The belt holds a carrying frame to the wearer's hips. Take the middle of the back as datum. The padded waist is flat for 58 mm each way, then rounds each hip through 180° at 99 mm radius, and is flat again in front. A buckle 88 mm long closes the front, on straps 50 mm wide that are sewn to the belt's outside. Behind, a fastening tape 50 mm wide and 205 mm long joins the belt to the frame's lumbar plate. Inside lies a pad 10 mm thick. The frame pushes sideways with about 50 N. The yearly need is 100, for use in rain.

What the belt needs most is width for its seams. At 66 mm it leaves 8 mm above and below the 50 mm straps and tape. Stiffened webbing 1.5 mm thick keeps its edges from rolling, and 50 N is small for a section of 99 mm².

It is laser-cut flat as one strip about 743 mm long and curved to the hips. Both ends stop where the hip's curve ends. That leaves 116 mm open in front, so the 88 mm buckle lies between the ends and not on top of them. The girth is set by the straps, which let out to a waist of 1150 mm. As drawn, the belt measures about 791 mm round the inside of its pad, and it can close by only 28 mm before its ends meet the buckle. So a single belt length serves waists from about 763 to 1150 mm, and a slimmer wearer needs a shorter belt.

The part in build123d (millimetres):

```python
"""Waist belt."""

import math
from collections import namedtuple
from build123d import *

Band = namedtuple("Band", "width t behind ahead edges", defaults=[None])
BELT_W = 66
BELT_T = 1.5
BELT_R = 99
BELT_FLAT = 58


def sin(angle):
    return math.sin(math.radians(angle))


def cos(angle):
    return math.cos(math.radians(angle))


def pivot(move, t):
    kind, angle, radius, skew = (*move, 0)[:4]
    way = math.copysign(1, angle)
    if kind == "turn":
        return Axis((0, way * radius, 0), (0, 0, way))
    return Axis((0, 0, radius + t if angle > 0 else -radius), (way * sin(skew), -way * cos(skew), 0))


def along(moves, t):
    """Where a band has got to after these moves."""
    place = Location()
    for move in moves:
        if move[0] == "run":
            place = place * Pos(move[1], 0, 0)
        else:
            axis, skew = pivot(move, t), sum(move[3:])
            climb = math.radians(move[1]) * (move[2] + t / 2) * sin(skew) / cos(skew)
            place = place * Location(axis.position + axis.direction * climb, axis.direction, abs(move[1])) * Location(-axis.position)
    return place


def belt_band():
    half = [("run", BELT_FLAT), ("bend", -180, BELT_R)]
    return Band(BELT_W, BELT_T, half, half)


band = belt_band()

moves, place = band.behind[::-1] + band.ahead, along(band.behind[::-1], band.t).inverse()
edges = band.edges or [(-band.width / 2, band.width / 2)] * (len(moves) + 1)
with BuildPart() as strip:
    for move, first, last in zip(moves, edges, edges[1:]):
        plain = first == last and len(move) < 4
        for share in (0,) if plain else (0, 0.25, 0.5, 0.75, 1):
            low, high = (a + (b - a) * share for a, b in zip(first, last))
            there = place * along([(move[0], move[1] * share, *move[2:])] if share else [], band.t)
            with BuildSketch(Plane(there * Plane.YZ.location)):
                with Locations(((low + high) / 2, band.t / 2)):
                    Rectangle(high - low, band.t)
        if not plain:
            loft()
        elif move[0] == "run":
            extrude(amount=move[1])
        else:
            revolve(axis=pivot(move, band.t).located(place), revolution_arc=abs(move[1]))
        place = place * along([move], band.t)

result = strip.part
```
